Friction in a lamp's tilt joint is set by hand with this nut. It runs on an M6 × 1 stud that stands 11 mm out of a flat brass washer, 17 mm across. Between washer and nut lie six disc springs in series, each 12.5 mm in diameter with a 6.2 mm bore, 0.5 mm thick and 0.85 mm high when free. One turn from slack should give the working force of about 215 N. Roughly half a turn more should lock the joint hard without crushing the springs flat. The springs shouldn't show or slip sideways. 1,200 are needed yearly, to match a polished brass lamp.

Six free springs stack to 5.1 mm, so just over one turn brings them to 4.05 mm. A recess 3.5 mm deep then leaves the nut's rim 0.55 mm off the washer, and about half a turn more seats it. From there extra torque goes through solid brass. Each spring stops at 3.5 / 6 = 0.58 mm, so none is pressed flat.

The recess is 13 mm wide, 0.25 mm round the springs, which keeps them mostly out of sight. Its rim is 1.5 mm wide where it meets the washer. The stud keeps the springs central, with only 0.1 mm round it in their bores.

The nut is turned from C360 bar, 20 mm across with a knurled edge for finger and thumb, and domed behind. It is 10.5 mm high, which leaves 7 mm of M6 thread above the recess and ends level with the stud's tip.

CAD program (CadQuery, mm):

```python
"""Thumb nut."""

import cadquery as cq

STUD_M = 6
THUMB_H = 10.5
RECESS_D, RECESS_DEPTH = 13, 3.5  # it covers the discs; half a turn tighter, at 293 N, the nut seats on the washer and locks the tilt

nut = (
    cq.Workplane("XZ")
    .moveTo(0, 0)
    .lineTo(8, 0)
    .radiusArc((10, 1.5), -10)
    .lineTo(10, 6)  # knurled on its rim
    .radiusArc((5, THUMB_H), -9)
    .lineTo(0, THUMB_H)
    .close()
    .revolve(360, (0, 0, 0), (0, 1, 0))
)
nut = nut.cut(cq.Workplane("XY").circle(STUD_M / 2).extrude(THUMB_H))
nut = nut.cut(cq.Workplane("XY").circle(RECESS_D / 2).extrude(RECESS_DEPTH))

result = nut
```
